Design the side frame of a control cabinet: it ties the cabinet's sheets together and carries a lift-off door of 17 kg. Coordinates are y from the column's axis and z from the floor.

The cabinet runs from y −340 to 890 and from the deck at z 150 to 1,170. At the rear a 45° slope cuts the corner, from y 610 at the top to z 890. Roof, slope and rear are 2 mm sheets with 2 mm inner bends; their edges fold down 55 mm outside this frame. The front sheet's inner face is at y −336. The door starts 2 mm beyond the folded edges.

Door screws, M5, at (y, z): (−275, 200), (−275, 640), (−275, 1,094), (160, 1,094), (570, 1,094), (814, 850), (814, 200), (270, 200). Unscrewed, the door hangs on two pins at (−150, 1,092) and (480, 1,092), with 10 mm necks and 13 mm heads. Fitters work through the open side. 1,000 a year.

One flat laser-cut piece in DC01 does this without corner joints. It is 3 mm thick, so the eight M5 door screws get nearly four turns in the sheet itself.

The outline follows the cabinet, 4 mm inside roof, slope and rear, which clears their bends. The bars are 95 mm wide. At the top and rear the folded sheets cover them to 55 mm and the door starts at 57, so 42 mm of bar lie behind the door's edge for screws and overlap. The rest is one open window with 20 mm corner radii, the fitters' way in.

The pin holes are 13.6 mm, so the 13 mm heads pass. Their centres are 1.8 mm above the pins' screwed position. When the screws come out, the 10 mm necks already rest on the lower edge of the holes and the heads stay hooked behind it. To take the door off, one lifts it 1.8 mm and pulls.

The part in build123d (millimetres):

```python
"""Side frame."""

import math
from build123d import *

DOWN = (Align.CENTER, Align.CENTER, Align.MAX)
DECK_Z = 150
CAB_X, CAB_FRONT, CAB_REAR, CAB_TOP, CONSOLE = 190, -340, 890, 1170, 280
PANEL_T = 2
FRAME_T = 3
FRAME_BAR = 95
DOOR_SCREWS = [(-275, 200), (-275, 640), (-275, 1094), (160, 1094), (570, 1094), (814, 850), (814, 200), (270, 200)]
DOOR_PINS = [(-150, 1092), (480, 1092)]
PIN_NECK = 10
PIN_HOLE = 13.6
PIN_DROP = (PIN_HOLE - PIN_NECK) / 2


def facing(way, *points):
    """Places at these points, with their +z along "+x", "-y" and so on."""
    turn = {"+x": (0, 90, 0), "-x": (0, -90, 0), "+y": (-90, 0, 0), "-y": (90, 0, 0), "+z": (0, 0, 0), "-z": (180, 0, 0)}[way]
    return [Pos(*point) * Rot(*turn) for point in points]


def drilled(spots, d, depth):
    with Locations(*spots):
        Cylinder(d / 2, depth, align=DOWN, mode=Mode.SUBTRACT)


MITRE, BEND = math.tan(math.radians(22.5)), 2 * PANEL_T
FRONT_Y = CAB_FRONT + PANEL_T


def door_screws(side, x=CAB_X):
    return facing("+x" if side > 0 else "-x", *[(side * x, y, z) for y, z in DOOR_SCREWS])


def side_outline(inset, front, bottom):
    """The cabinet from the side, set in from roof, console and rear."""
    return [(front, bottom), (CAB_REAR - inset, bottom), (CAB_REAR - inset, CAB_TOP - CONSOLE - inset * MITRE), (CAB_REAR - CONSOLE - inset * MITRE, CAB_TOP - inset), (front, CAB_TOP - inset)]


front = FRONT_Y + PANEL_T
with BuildPart() as frame:
    with BuildSketch(Plane.YZ):
        Polygon(*side_outline(BEND, front, DECK_Z), align=None)
        with BuildSketch(mode=Mode.SUBTRACT) as window:
            Polygon(*side_outline(BEND + FRAME_BAR, front + FRAME_BAR, DECK_Z + FRAME_BAR), align=None)
            fillet(window.vertices(), 20)
    extrude(amount=FRAME_T / 2, both=True)
    drilled(door_screws(1, FRAME_T / 2), 5, FRAME_T)
    drilled(facing("+x", *[(FRAME_T / 2, y, z + PIN_DROP) for y, z in DOOR_PINS]), PIN_HOLE, FRAME_T)

result = frame.part
```
